Needed: a guide for a drone's slide-in battery that also carries the main board above it. Datum: z = 0 at the battery's underside, x left, y astern. 100,000 a year.

- Battery: 33.2 mm wide, 16.85 high, front face at y = -15 when home. A key rib on top at x = 12.2 is 1.2 wide and 1.5 high. It enters from astern and must stop at home. Rails in the hull carry it from below, and the hull's tail wall, over which it enters, reaches up to z = -0.2 at x = ±12.2.
- Hull bosses at z = 0: (±14.6, -20) and (±21, 49), for 1.4 x 4 mm screws. The body's sides are about 38 mm apart, wider at the rear bosses.
- Board underside at z = 21.3, screws at (±14.6, -4) and (±7.2, 52.2).
- A plug hangs from the board to z = 10.4, 12 mm wide about x = -6, face at y = -15.2. Grooves in its sides, 1 mm behind the face, leave a 10 mm neck and take a wall up to 1.3 mm.
- Fingers press a switch on the board at (0, 4.9). Leads are soldered from above at x = ±15, y = 16 to 22 and 35 to 41.

A tunnel without a floor does both jobs: its walls guide the pack, and its roof carries the board. It is moulded in ABS with 1.2 mm walls, and the core draws out downward.

The pack has 0.3 mm of room at each side and above. A raised channel in the roof passes the key and nothing else. On a pack turned over the key hangs 1.5 mm below, where the tunnel has no floor to refuse it; there it runs against the hull's tail wall, which it overlaps by 1.3 mm. Two ribs on the end wall, drafted from y = -15.1 at their tips, meet the pack near its top and stop it at y = -14.97, which keeps the push off the connector's solder joints.

The plug comes down with the board through a notch in the roof. Its grooves slide over the edges of a slot in the end wall, and the wall then takes the force of plugging in.

Four posts carry the board. The rear two stand on a tab behind the tunnel's open end. Ribs back the board under the switch and beside each row of soldered leads, where it would otherwise bend under a finger or an iron. Four ears take the hull's screws.

The model, in build123d:

```python
"""Battery bay. An open-bottomed tunnel that guides the battery, holds its plug and carries the main board. Its foot is z = 0."""

import math
from build123d import *

WALL, THIN, RIB = 1.2, 1.0, 1.2
PACK_WALL = 1.15
DRAFT, SLIGHT, SHUT_OFF = 1.0, 0.5, 3  # degrees: on skins; on ribs, bosses and bores; where steel shuts on steel
NO_DRAFT_TO = 3  # bosses and holes up to this height stand square
GAP = 0.1  # between pieces that only lie beside each other
SMALL_L = 4
SMALL_PILOT = 1.1
SMALL_CLEAR = 1.7
SMALL_BOSS = 3.2
TIP_ROOM = 0.6
BUTTON_Y = 4.9
FRONT, REAR = "front", "rear"
PIVOT = {FRONT: (25, -29.5, 35.4), REAR: (26, 35.9, 6.9)}
PACK_X = 16.6
PACK_FRONT = -15
PACK_Z = 13.7
PACK_H = 15.7
KEY_X, KEY_W, KEY_H = 12.2, 1.2, 1.5  # the rib on the lid, which refuses the pack upside down
CHARGER_Z = 9.6
CHARGER_T = 0.8
BLADES_X = -6
BLADES_W = 12
PLUG_Y = PACK_FRONT - 0.2
PLUG_NECK = 10
BAY_X, BAY_Z, BAY_FRONT, BAY_BACK = PACK_X + 0.3, PACK_Z + PACK_H + PACK_WALL + 0.3, PLUG_Y - THIN - 0.05, 51.5
BAY_SCREWS = [(x * s, y) for x, y in ((14.6, -20), (21, 49)) for s in (1, -1)]
BAY_EAR = 4.2
BAY_TAB = 9.4
MAIN_Z = 35
MAIN_T = 1
MAIN_BACK = 54.6
MAIN_SCREWS = [(s * x, y) for x, y in ((14.6, -4), (7.2, 52.2)) for s in (-1, 1)]


def lean(height, angle=DRAFT):
    return height * math.tan(math.radians(angle))


def rectangle(x0, x1, y0, y1, r=0):
    (x0, x1), (y0, y1) = sorted((x0, x1)), sorted((y0, y1))
    return [(x0, y0, r), (x1, y0, r), (x1, y1, r), (x0, y1, r)]


def inward(before, here, after):
    """The mitred unit step to the left of a path."""
    a, b = ((Vector(*q[:2]) - Vector(*p[:2])).normalized() for p, q in ((before, here), (here, after)))
    return Vector(-a.Y - b.Y, a.X + b.X) / (1 + a.dot(b))


def polygon(points, z=0, inset=0, plane=Plane.XY):
    """A closed wire through points (x, y) or (x, y, corner radius), drawn in by inset."""
    if sum(p[0] * q[1] - q[0] * p[1] for p, q in zip(points, [*points[1:], points[0]])) < 0:
        points = points[::-1]
    trios = list(zip([points[-1], *points], points, [*points[1:], points[0]]))
    corners = [Vector(p[0], p[1], z) + inward(o, p, q) * inset for o, p, q in trios]
    edges, ends = [], []
    for k, p in enumerate(points):
        c = corners[k]
        a, b = (corners[k - 1] - c).normalized(), (corners[(k + 1) % len(points)] - c).normalized()
        if len(p) > 2 and p[2]:
            r, half = max(p[2] - math.copysign(1, b.cross(a).Z) * inset, 0.2), math.radians(a.get_angle(b)) / 2
            ends.append((c + a * r / math.tan(half), c + b * r / math.tan(half)))
            edges.append([Edge.make_three_point_arc(ends[-1][0], c + (a + b).normalized() * (r / math.sin(half) - r), ends[-1][1])])
        else:
            ends.append((c, c))
            edges.append([])
    return plane * Wire([e for k in range(len(points)) for e in (*edges[k], Edge.make_line(ends[k][1], ends[(k + 1) % len(points)][0]))])


def block(points, root, tip, draft=0.0, inset=0, plane=Plane.XY):
    """A polygon drawn out from the level root to the level tip, narrowing by its draft."""
    way = 1 if tip > root else -1
    face = Face(polygon([(p[0], way * p[1], *p[2:]) for p in points], 0, inset))
    solid = Solid.extrude_taper(face, (0, 0, abs(tip - root)), draft) if draft else Solid.extrude(face, (0, 0, abs(tip - root)))
    return plane.location * Location((0, 0, root), (0 if way > 0 else 180, 0, 0)) * solid


def pin(at, root, tip, d, draft=SLIGHT, plane=Plane.XY):
    """A boss, or the core of a hole: d across at its tip, and wider toward its root."""
    seat = plane.location * Location((at[0], at[1], root), (0 if tip > root else 180, 0, 0))
    height = abs(tip - root)
    return seat * (Solid.make_cone(d / 2 + lean(height, draft), d / 2, height) if draft > DRAFT or (draft and height > NO_DRAFT_TO) else Solid.make_cylinder(d / 2, height))


def rib(a, b, root, tip, t=RIB, plane=Plane.XY):
    """A drafted rib from a to b, t thick at its tip."""
    side = inward(a, ((a[0] + b[0]) / 2, (a[1] + b[1]) / 2), b) * t / 2
    corners = [(p[0] + s * side.X, p[1] + s * side.Y) for p, s in ((a, -1), (b, -1), (b, 1), (a, 1))]
    return block(corners, root, tip, SLIGHT, -lean(abs(tip - root), SLIGHT), plane)


def pair(solid):
    return [solid, solid.mirror(Plane.YZ)]


def pilot(at, mouth, seat, way, length=SMALL_L, d=SMALL_PILOT, plane=Plane.XY):
    """The hole for a thread-forming screw whose head bears at the level seat."""
    return pin(at, mouth - way * 0.3, seat + way * (length + TIP_ROOM), d, 0, plane)


def bay_tunnel(inset=0.0):
    """The bay's outside, or with inset its inside, with the channel for the pack's key. Its foot is z = 0."""
    height, back = BAY_Z + WALL - PACK_Z, BAY_BACK + 10 * bool(inset)
    tunnel = block(rectangle(-BAY_X - WALL, BAY_X + WALL, BAY_FRONT - WALL, back), -inset, height - inset, SLIGHT, inset - lean(height - WALL + inset, SLIGHT))
    half = KEY_W / 2 + 0.4 + WALL
    return tunnel.fuse(block(rectangle(KEY_X - half, KEY_X + half, BAY_FRONT, back - 0.1), height - WALL / 2 - inset, height + KEY_H - inset, 0, inset))


def bay_end():
    """All that lies ahead of the bay's open end, which leans."""
    return block(rectangle(-30, 30, -40, BAY_BACK), 0, 30, SHUT_OFF)


def bay_notch():
    """The plug comes down through the roof, and into a slot in the end wall."""
    top, half = BAY_Z + WALL + 1 - PACK_Z, PLUG_NECK / 2 + 0.2
    slot = block(rectangle(BLADES_X - half, BLADES_X + half, BAY_FRONT - 3, BAY_FRONT + 0.5), top, CHARGER_Z + CHARGER_T - GAP, SLIGHT)
    return slot.fuse(block(rectangle(BLADES_X - BLADES_W / 2 - 0.3, BLADES_X + BLADES_W / 2 + 0.3, BAY_FRONT, PLUG_Y + 5.3), top, BAY_Z - PACK_Z - 0.5))


MOTOR_PITCH = 2.5
MOTOR_PADS = {(end, side): [(side * 15, y + MOTOR_PITCH * k) for k in (-1, 0, 1)] for end, y in ((FRONT, 19), (REAR, 37.9)) for side in (1, -1)}

roof, post = BAY_Z - PACK_Z, MAIN_Z - PACK_Z
with BuildPart() as bay:
    add(bay_tunnel() & bay_end())
    add(block(rectangle(-BAY_TAB, BAY_TAB, BAY_BACK - 2, MAIN_BACK), roof, roof + WALL))
    for x, y in BAY_SCREWS:
        toward = (x, BAY_FRONT - 0.6) if y < 0 else (math.copysign(BAY_X + 0.6, x), y)
        with BuildSketch():
            SlotCenterPoint(((x + toward[0]) / 2, (y + toward[1]) / 2), (x, y), BAY_EAR)
            with Locations((x, y)):
                Circle(SMALL_CLEAR / 2, mode=Mode.SUBTRACT)
        extrude(amount=WALL)
    add([pin(at, roof + WALL / 2, post, SMALL_BOSS, DRAFT) for at in MAIN_SCREWS])
    # ribs back the board under the power switch, and behind each motor's leads
    add([rib((-x, y), (x, y), roof + WALL, post) for x, y in ((9, BUTTON_Y), *((BAY_X, MOTOR_PADS[end, 1][-1][1] + 3) for end in PIVOT))])
    add([bay_tunnel(WALL), bay_notch()], mode=Mode.SUBTRACT)
    add(pair(rib((14.4, BAY_FRONT - 0.6), (14.4, PACK_FRONT - GAP), roof + WALL / 2, 0.5, THIN)))  # the pack stops on these
    add([pilot(at, post, post + MAIN_T, -1) for at in MAIN_SCREWS], mode=Mode.SUBTRACT)

result = bay.part
```
